In a flooded thruster motor, the stator and the shaft's bushes must share one axis, and one part sets it. Datum: on that axis, x aft.

- Plastic base: a 12 mm bore from x -13 to 2, with a recess 14.8 wide ahead of it. The part is bonded in.
- Stator: 12 mm bore, x 2 to 18, bonded on.
- Two flanged bushes, 8 outside, 5 long behind a 1 mm flange, are pressed in, one from each end.
- A 1.6 mm washer runs on each bush's flange. The rotor's inner face is at x 21 and the collar's at x -16.7. The shaft needs a little end play between them.
- Thrust: 49 N ahead, 39 N astern.
- Permanently in salt or fresh water.
- 200 a year.

Everything here is round and concentric, and it stays in salt water, so I turn it from 316 bar. Bore and outside can be cut in one clamping, which keeps the bushes true to the stator.

The outside is 11.95 mm, which leaves 0.05 mm for adhesive in both 12 mm bores. The bore is 8 mm for the bushes, so the wall is about 2 mm.

Length matters most. The tube runs from x -14 to 18.2. With 1 mm bush flanges and two 1.6 mm washers the stack is 32.2 + 2 + 3.2 = 37.4 mm. The faces of collar and rotor are 37.7 mm apart, so the end play is 0.3 mm.

A flange 14 mm wide and 1 mm thick sits against the base. It sets the tube's depth during bonding and takes the thrust astern; ahead, the bond takes 49 N. The aft edge has a 0.4 mm chamfer to start the stator.

The part in build123d (millimetres):

```python
"""Bearing tube. Centres the stator on the bushes, and sets the rotor's end play."""

from build123d import *

HUB_L = 14
TUBE_D = 11.95
TUBE_L = 18.2
TUBE_BORE = 8
TUBE_FLANGE_D = 14
TUBE_FLANGE_T = 1


def tube_profile():
    """(x, radius) of the bearing tube's outside, from its aft end."""
    r, shoulder = TUBE_D / 2, TUBE_FLANGE_T - HUB_L
    return [(TUBE_L, r - 0.4), (TUBE_L - 0.4, r), (shoulder, r), (shoulder, TUBE_FLANGE_D / 2), (-HUB_L, TUBE_FLANGE_D / 2)]


with BuildPart() as tube:
    with BuildSketch():
        Polygon((-HUB_L, TUBE_BORE / 2), (TUBE_L, TUBE_BORE / 2), *tube_profile(), align=None)
    revolve(axis=Axis.X)

result = tube.part
```
